Inside an oven door, a handle's spindle turns a catch that drops behind a fixed strike. The latch case carries these parts.

- Datum: the spindle's axis and the door's outer face; x right, y up, seen from the front, in mm.
- Door skin: its inner face lies 1 deep. The case stands on it.
- Spindle: its 7.9 journal needs a bearing at the rear.
- Catch: a 3 mm plate, its rear face 42.8 deep. It needs support from behind.
- A 4 mm pin through the catch starts at (-17, 0), reaches 45 deep and swings 30° downward. The case must stop it at both ends.
- Catch spring: hooked to a 4 mm pin at (-17, 59); it pulls with up to 43 N.
- Strike: a 16 mm head enters from the rear at (8, -32).
- A tug on the door presses the catch rearward at the strike with 150 N.
- Room: x -25 to 42, y -74 to 90, 48 deep.
- Yearly number: 1,500.

Everything here has to be held about 43 mm behind the door skin, so I fold a hat from one strip of 2 mm DC01. Its web is 60 × 124 mm, and two 16 mm feet lie on the skin, where they can be spot welded before coating. The long sides stay open, so that catch and spring can be put in.

The web lies 0.2 mm behind the catch and backs it in a tug. At the strike's hole 37 mm of its width is left. As a simply supported strip it sees 150 × 22 × 102/124 = 2,715 N·mm, or 110 MPa. In 1 mm sheet that would be 440 MPa, and it would yield.

An 8.1 mm hole is the spindle's bearing. A curved slot, 4.5 mm wide at 17 mm radius, lets the catch's pin swing exactly 30°, so the handle needs no other stop. The strike's hole is 23 mm and leaves at least 1.5 mm round the head. A 4 mm hole takes the spring's pin.

The model, in OpenSCAD:

```openscad
// Latch case.

$fn = 96;

T = 1;
HANDLE_TURN = 30;
CASE_T = 2;
CASE_H = 44;
CASE_L = 124;
CASE_W = 60;
CASE_X = 7.5;
CASE_UP = 8;
CASE_LIP = 16;
STRIKE_AT = [8, -32];
STRIKE_HOLE = 23;
POST_R = 17;
POST_D = 4;
ANCHOR_UP = 59;
CASE_BACK = -T - CASE_H;

module hole(place, d, reach = 4) {
    translate([place.x, place.y, -CASE_H])
        cylinder(d = d, h = 2 * reach, center = true);
}

// The section of a wall along +y, bent at an inside radius of t. Its outer corner is the origin, with the sheet toward +x.
module flange(height, t = T) {
    intersection() {
        translate([2 * t, 2 * t])
            difference() {
                circle(2 * t);
                circle(t);
            }
        square(2 * t);
    }
    translate([0, 2 * t])
        square([t, height - 2 * t]);
}

// The section of a sheet l long with its outer face on y = 0, a wall at each end and a lip outward from each wall.
module tray(l, height, lip, t = T) {
    translate([-l / 2 + 2 * t, 0])
        square([l - 4 * t, t]);
    for (s = [0, 1])
        mirror([s, 0]) {
            translate([l / 2, 0])
                mirror([1, 0])
                    flange(height - 2 * t, t);
            translate([l / 2 - t, height])
                rotate(-90)
                    flange(lip + t, t);
        }
}

// A slot of width w along an arc about the z axis.
module slot_arc(r, start, turn, w, h) {
    rotate([0, 0, start])
        rotate_extrude(angle = turn)
            translate([r - w / 2, -h / 2])
                square([w, h]);
    for (a = [start, start + turn])
        rotate([0, 0, a])
            translate([r, 0, 0])
                cylinder(d = w, h = h, center = true);
}

difference() {
    translate([CASE_X - CASE_W / 2, CASE_UP, CASE_BACK])
        rotate([90, 0, 90])
            linear_extrude(CASE_W)
                tray(CASE_L, CASE_H, CASE_LIP, CASE_T);
    hole([0, 0], 8.1);
    hole([STRIKE_AT.x - 2, STRIKE_AT.y], STRIKE_HOLE);
    hole([-POST_R, ANCHOR_UP], POST_D);
    // its ends stop the handle
    translate([0, 0, -CASE_H])
        slot_arc(POST_R, 180 + 0.85, HANDLE_TURN - 1.7, POST_D + 0.5, 4);
}
```
